- Right half of the lowest link in a toy scorpion's folding tail; 200,000 a year.
- Two leads of 0.7 mm run inside. They are soldered at both ends, to a panel and to a Ø6 motor, before the tail is built.
- Datum: the root bar's axis, at the link's middle plane. Both bars are Ø3.4; the second lies 16.6 mm along.
- The link works between cheeks 4.8 mm from the middle plane; the root bar reaches in to 2.2 mm.
- Left half: gripping sockets for Ø1.5 pegs, 2.4 mm deep, at 5.4 and 11.2 along and 1.7 below the line of the bars.
- The child snaps the link on both bars and sets its angle by hand.
- It must hold: 12 mN m at the root with the tail stretched out, shared by both halves.

Because the leads are soldered at both ends, they can't be threaded through a tube; the link has to close round them. This half is a side plate with an upper and a lower wall, and with its partner it makes a channel 5.0 mm high and 6.2 mm wide.

The plate is 1.5 mm thick and ends 4.6 mm from the middle, 0.2 mm inside the cheek. At each end it has an eye, 0.09 mm tight on the bar, whose mouth closes by 0.15 mm a side. That tightness is the only brake. I estimate 20 to 30 mN m for the joint against the 12 needed, to be tested.

Two Ø1.5 pegs, 2.0 mm long, stand on Ø3.6 bosses below the line of the bars and leave the upper part of the channel to the leads.

ABS gives both the spring and the friction. The mould parts under the plate, and the core forms both 1.1 mm walls.

The part in build123d (millimetres):

```python
"""Right lower link."""

import math
from build123d import *

RIGHT, LEFT = 1, -1
SIDES = (RIGHT, LEFT)
DRAFT = 1.0
FINE_DRAFT = 0.6
LEAD = 0.3  # chamfer on pins and sockets
GRIP = 0.09  # on the diameter, in springy clips
PRESS = 0.05  # on the diameter, at the three ribs of a closed socket
SOCKET_GAP, SOCKET_SIDES, RIB_START = 0.05, 12, 0.8  # round the pin between the ribs; they reach their height this far in
CRUSH_LAND = 0.1
BARB = 0.15
FLARE = 20
TAIL_BAR_D = 3.4
LOWER_LINK_L = 16.6
TAIL_W, TAIL_HALF, TAIL_WALL = 7.2, 4.6, 1.1
TAIL_WALL_END, TAIL_SLOT_END, TAIL_SLOT_AT, TAIL_SLOT_W = 3.2, 4.8, 1.2, 2.0
TAIL_DOWEL_END, TAIL_DOWEL_AT, TAIL_DOWEL_D, TAIL_BOSS_D = 5.4, -1.7, 1.5, 3.6
TAIL_INSIDE = TAIL_HALF - 1.5
CUT = Mode.SUBTRACT


def slope(degrees):
    return math.tan(math.radians(degrees))


def polar(r, degrees, about=(0, 0)):
    return (about[0] + r * math.cos(math.radians(degrees)), about[1] + r * math.sin(math.radians(degrees)))


def bearing(a, b):
    return math.degrees(math.atan2(b[1] - a[1], b[0] - a[0]))


def rect(x0, x1, y0, y1, r=0):
    return [(x0, y0, r), (x1, y0, r), (x1, y1, r), (x0, y1, r)]


def strip(a, b, width, r=0):
    """The outline of a band from a to b."""
    turn = bearing(a, b)
    return [(*polar(width / 2, turn + off, end), r) for end, off in ((a, -90), (b, -90), (b, 90), (a, 90))]


def slot(a, b, width):
    turn = bearing(a, b)
    return strip(polar(-width / 2, turn, a), polar(width / 2, turn, b), width, width / 2)


def outline(corners, z=0.0, inset=0.0, plane=Plane.XY):
    """The face within an outline with rounded corners, set in by inset, at height z over the plane."""
    points = [Vector(c[0], c[1], z) for c in corners]
    count = len(points)
    hand = math.copysign(1, sum(points[k - 1].cross(points[k]).Z for k in range(count)))
    ways = [(points[(k + 1) % count] - points[k]).normalized() for k in range(count)]
    inward = [Vector(-w.Y, w.X) * hand for w in ways]
    turns = [math.atan2(ways[k - 1].cross(ways[k]).Z, ways[k - 1].dot(ways[k])) * hand for k in range(count)]
    points = [p + (inward[k - 1] + inward[k]) * (inset / (1 + math.cos(turns[k]))) for k, p in enumerate(points)]
    radii = [max(c[2] - math.copysign(1, t) * inset, 0.15) if len(c) > 2 and c[2] else 0 for c, t in zip(corners, turns)]
    reach = [r * math.tan(abs(t) / 2) for r, t in zip(radii, turns)]
    for k in range(count):
        room, wanted = (points[k] - points[k - 1]).length, reach[k - 1] + reach[k]
        if wanted > room + 1e-6:
            reach[k - 1], reach[k] = (0.9 * room * v / wanted for v in (reach[k - 1], reach[k]))
    edges = []
    for k, p in enumerate(points):
        start, end = p - ways[k - 1] * reach[k], p + ways[k] * reach[k]
        if reach[k]:
            edges.append(Edge.make_tangent_arc(start, ways[k - 1], end))
        onward = points[(k + 1) % count] - ways[k] * reach[(k + 1) % count]
        if (onward - end).length > 1e-5:
            edges.append(Edge.make_line(end, onward))
    return plane * Face(Wire(edges))


def tiers(corners, levels, mode=Mode.ADD, plane=Plane.XY):
    """One outline taken through levels (z, inset): drafted walls and chamfers."""
    loft([outline(corners, z, inset, plane) for z, inset in levels], ruled=True, mode=mode)


def pad(corners, z0, z1, draft=DRAFT, mode=Mode.ADD, plane=Plane.XY, inset=0.0):
    """An extrusion that narrows from z0 to z1."""
    if draft:
        tiers(corners, [(z0, inset), (z1, inset + abs(z1 - z0) * slope(draft))], mode, plane)
    else:
        extrude(outline(corners, z0, inset, plane), amount=z1 - z0, dir=plane.z_dir, mode=mode)


def turned(at, profile, mode=Mode.ADD, plane=Plane.XY):
    """A revolve of the outline (r, z) about the plane's normal through at."""
    centre = plane.from_local_coords((at[0], at[1], 0))
    section = Plane(centre, x_dir=plane.x_dir, z_dir=-plane.y_dir)
    revolve(outline(profile, plane=section), Axis(centre, plane.z_dir), mode=mode)


def peg(at, d, z0, z1, draft=0.0, lead=0.0, mode=Mode.ADD, plane=Plane.XY):
    """A round post rooted at z0, d across at its end z1."""
    root = d / 2 + abs(z1 - z0) * slope(draft)
    end = [(d / 2, z1 - math.copysign(lead, z1 - z0)), (d / 2 - lead, z1)] if lead else [(d / 2, z1)]
    turned(at, [(0, z0), (root, z0), *end, (0, z1)], mode, plane)


def ribbed_socket(at, d, z0, z1, lead=LEAD, land=CRUSH_LAND, start=RIB_START, ribs=3, flat=None):
    """A socket that clears a pin of diameter d and grips it on thin ribs, which rise from its mouth. flat: where a flat on +X takes the first rib's place."""
    crest, inward = (d - PRESS) / 2, math.copysign(1, z1 - z0)
    sections = []
    for z in (z0, z1):
        with BuildSketch(Plane.XY.offset(z), mode=Mode.PRIVATE) as section:
            with Locations(at):
                RegularPolygon(d / 2 + SOCKET_GAP + abs(z1 - z) * slope(FINE_DRAFT), SOCKET_SIDES, major_radius=False, rotation=180 / SOCKET_SIDES)
                with PolarLocations(crest, ribs):
                    Polygon((0, -land / 2), (0.2, -land / 2 - 0.15), (0.2, land / 2 + 0.15), (0, land / 2), align=None, mode=CUT)
                if flat:
                    with Locations((flat, 0)):
                        Rectangle(d, 2 * d, align=(Align.MIN, Align.CENTER), mode=CUT)
        sections.append(section.sketch)
    loft(sections, ruled=True, mode=CUT)
    mouth = [(0, z0), (d / 2 + lead, z0), (d / 2 + 0.02, z0 + inward * lead), (crest - 0.01, z0 + inward * start), (0, z0 + inward * start)]
    turned(at, mouth, CUT)


def clip(at, bar_d, toward, z0, z1, reach=5.0, barb=BARB, draft=0.0, flare=FLARE):
    """A tight eye for a bar, with a flared mouth that snaps over it."""
    throat, waist = bar_d / 2 - barb, math.sqrt(bar_d * barb - barb * barb) + 0.3
    half = [(0, throat), (waist, throat), (reach, throat + (reach - waist) * slope(flare))]
    mouth = [polar(y, toward + 90, polar(x, toward, at)) for x, y in half + [(x, -y) for x, y in reversed(half)]]
    pad(mouth, z0, z1, -draft, CUT)
    peg(at, bar_d - GRIP, z1, z0, draft, mode=CUT)


length = LOWER_LINK_L
side = RIGHT

half, inside = TAIL_W / 2, TAIL_INSIDE
dowels = [(x, TAIL_DOWEL_AT) for x in (TAIL_DOWEL_END, length - TAIL_DOWEL_END)]
with BuildPart() as link:
    tiers(slot((0, 0), (length, 0), TAIL_W), [(inside, 0), (TAIL_HALF - 0.3, 0.03), (TAIL_HALF, 0.3)])
    for way in SIDES:
        tiers(rect(TAIL_WALL_END, length - TAIL_WALL_END, way * (half - TAIL_WALL), way * half), [(inside, 0), (0, 0.05)])
    for at in dowels:
        peg(at, TAIL_BOSS_D, inside, 0, FINE_DRAFT)
        if side == RIGHT:
            peg(at, TAIL_DOWEL_D, 0, -2, lead=0.2)
        else:
            ribbed_socket(at, TAIL_DOWEL_D, 0, 2.4, 0.14, start=0.4)
    pad(slot((TAIL_SLOT_END, TAIL_SLOT_AT), (length - TAIL_SLOT_END, TAIL_SLOT_AT), TAIL_SLOT_W), inside, TAIL_HALF, 0, CUT)
    clip((0, 0), TAIL_BAR_D, 180, inside, TAIL_HALF)
    clip((length, 0), TAIL_BAR_D, 0, inside, TAIL_HALF)

result = link.part
```
